The front of a tool cabinet's drawer is a folded pan of 0.8 mm stainless sheet, 699 mm wide, 159 mm high and 19 mm deep, open to the rear. We need the piece that closes it from behind and joins it to the drawer's tray, without a weld on the visible face. The tray, 678.3 mm wide, ends in 15 mm welding tabs that meet this piece 19 mm behind the face; its floor lies 8 mm above the pan's lower edge. Four screws for the handle go in from the rear after welding, 100 and 300 mm either side of the middle and 142 mm above that edge; their heads are 8 mm across. Someone may tug at the locked drawer with 200 N. Each cabinet has two such drawers, which makes 4,000 pieces a year.

A second pan, turned to face the first, closes it into a stiff box. Its flat side is flush with the front's rear edges and gives the tray's tabs a plane to be spot welded to. The two pans are tacked together along that hidden edge, so heat and marks stay off the face.

It is laser cut and folded from the same 0.8 mm stainless 430. At 697 x 157.2 mm it slips in with 0.2 mm on each side and 0.2 mm in all in height, and so backs the front's flanges.

Its own flanges are 17 mm deep. They stop 1.2 mm short of the front's skin, which keeps them out of the bend's inside radius and off the show face.

Four 10 mm holes in line with the handle's screws let the 8 mm heads and the driver through, so a handle can be replaced later.

The model, in FreeCAD:

```python
"""Medium inner front."""

import FreeCAD as App
import Part
from FreeCAD import Vector

T = 0.8
GAP = 3  # round door and drawer fronts
SIDE = 606
UNIT = 81
POST = 38
X_POST = SIDE - POST
X_PARTITION = -137
PAN = 19  # depth of the fronts
FRONT_W = X_POST - X_PARTITION - 2 * GAP
NEST_PLAY, DRIVER_HOLE = 0.2, 10  # of the inner front in its front; the way to the pull's screws
PULL_DOWN = 17
PULL_PITCH = 200

X_AXIS, Y_AXIS, Z_AXIS = Vector(1, 0, 0), Vector(0, 1, 0), Vector(0, 0, 1)


def front_height(units):
    return units * UNIT - GAP


PULL_SCREWS = [PULL_PITCH * (i - 1.5) for i in range(4)]


def block(width, deep, height, bends, radius):
    """A block on y = 0, standing on z = 0, with its front edges along one axis rounded."""
    box = Part.makeBox(width, deep, height, Vector(-width / 2, 0, 0))
    edges = [
        e
        for e in box.Edges
        if abs(e.CenterOfMass.y) < 1e-6
        and e.tangentAt(e.FirstParameter).cross(bends).Length < 1e-6
    ]
    return box.makeFillet(radius, edges)


def pan(width, height, deep, t=T):
    """A face on y = 0, standing on z = 0, with four flanges folded back."""
    corner = 2 * t
    w, h = width - 2 * corner, height - 2 * corner
    sides = (
        block(width, deep, h, Z_AXIS, 2 * t)
        .cut(block(width - 2 * t, deep, h, Z_AXIS, t).translated(Vector(0, t, 0)))
        .translated(Vector(0, 0, corner))
    )
    ends = block(w, deep, height, X_AXIS, 2 * t).cut(
        block(w, deep, height - 2 * t, X_AXIS, t).translated(Vector(0, t, t))
    )
    return sides.fuse(ends).removeSplitter()


def make_inner_front(units):
    """The drawer's own front wall, turned to nest in the front: it takes the tray's spot welds and backs the edges of the front's flanges.

    z = 0 is its own lower edge, 1 mm above the front's; y = 0 is its flat side, toward the tray, 19 mm behind the front's face.
    """
    h = front_height(units) - 2 * T - NEST_PLAY
    holes = [
        Part.makeCylinder(DRIVER_HOLE / 2, 2 * T, Vector(x, 0, h + T - PULL_DOWN), Y_AXIS)
        for x in PULL_SCREWS
    ]
    return pan(FRONT_W - 2 * (T + NEST_PLAY), h, PAN - 2.5 * T).cut(holes)


result = make_inner_front(2)
Part.show(result)
```
